Two arms join a 16 kg centrifuge lid to its hinges, so 4,000 are needed a year. Take the hinge axis as datum, with the lid shut: an 8 mm pin runs along it, through a fixed knuckle beside the arm. The lid plate's underside lies 32 mm above the axis, and two M6 screws come down through it 23 and 40 mm forward of the axis, reaching 7 mm below it. The housing's back face stands 9 mm forward of the axis and ends 6 mm above it. The lid's outer skin hangs 6 mm behind the axis, down to 9 mm above it. The lid turns 70 degrees, and a gas spring loads one arm with up to 600 N in any direction across the pin.

The arm has to rise behind the housing, step forward over its top edge and meet the lid plate. I cut that shape whole from 12.7 mm mild steel by laser, so there is no weld or bend in the load path.

Strength helps to set the thickness. At the first screw hole, the middle of the pad lies 23 mm forward of the pin and 27 mm above it, so the 600 N has a lever of up to 35.5 mm. Bending gives 600 x 35.5 / 112 = 190 MPa and direct stress adds 7 MPa: 197 MPa, or 84% of the 235 MPa yield. In 10 mm plate it would be 330 MPa, and the arm would bend for good. The M6 threads need the width too: they are tapped into the edge, and 12.7 mm leaves 3.3 mm of steel each side.

The eye is rounded to about 8 mm about the pin, so it keeps 1 mm from the housing as it turns. Above the eye, the back edge steps in to 4 mm behind the axis, clear of the skin. The top pad is 53 mm long and 10 mm deep, which takes the full reach of the screws. The pin hole is reamed, and zinc plating protects the steel.

The part in OpenSCAD (millimetres):

```openscad
// Hinge arm, placed as with the lid shut. The hinge axis runs along y at x = -291, z = 298; +x is forward and +z is up.

$fn = 96;

SLAB = 12.7;
LID_PLATE = 330;
HINGE_X = -291;
HINGE_Z = 298;
PIN_D = 8;
LEAF_XS = [-268, -251];
eps = 0.01;

function unit(v) = v / norm(v);

// The points of an arc of radius r that rounds corner p between its neighbours a and b.
function arc(a, p, b, r) =
    let (
        u = unit(a - p),
        v = unit(b - p),
        half = acos(u * v) / 2,
        centre = p + unit(u + v) * r / sin(half),
        from = p + u * r / tan(half) - centre,
        start = atan2(from.y, from.x),
        sweep = sign(cross(v, u)) * (180 - 2 * half),
        n = ceil($fn * abs(sweep) / 360)
    )
    [for (i = [0 : n]) centre + r * [cos(start + sweep * i / n), sin(start + sweep * i / n)]];

// A face through corners [x, y] or [x, y, radius].
module outline(corners) {
    n = len(corners);
    points = [for (c = corners) [c[0], c[1]]];
    polygon([
        for (i = [0 : n - 1])
            each len(corners[i]) == 3
                ? arc(points[(i + n - 1) % n], points[i], points[(i + 1) % n], corners[i][2])
                : [points[i]]
    ]);
}

module leaf() {
    x = HINGE_X;
    z = HINGE_Z;
    difference() {
        rotate([90, 0, 0])
            linear_extrude(SLAB, center = true)
                outline([
                    [x + 8, z - 8, 7.9], [x + 8, z + 9, 2], [x + 17, LID_PLATE - 10, 2],
                    [-242, LID_PLATE - 10, 2], [-242, LID_PLATE], [x - 4, LID_PLATE],
                    [x - 4, z + 8, 2], [x - 8, z + 4, 2], [x - 8, z - 8, 7.9]
                ]);

        translate([x, 0, z])
            rotate([90, 0, 0])
                cylinder(d = PIN_D, h = SLAB + 2 * eps, center = true);

        for (leaf_x = LEAF_XS)
            translate([leaf_x, 0, LID_PLATE - 10 - eps])
                cylinder(d = 6, h = 10 + 2 * eps);
    }
}

leaf();
```
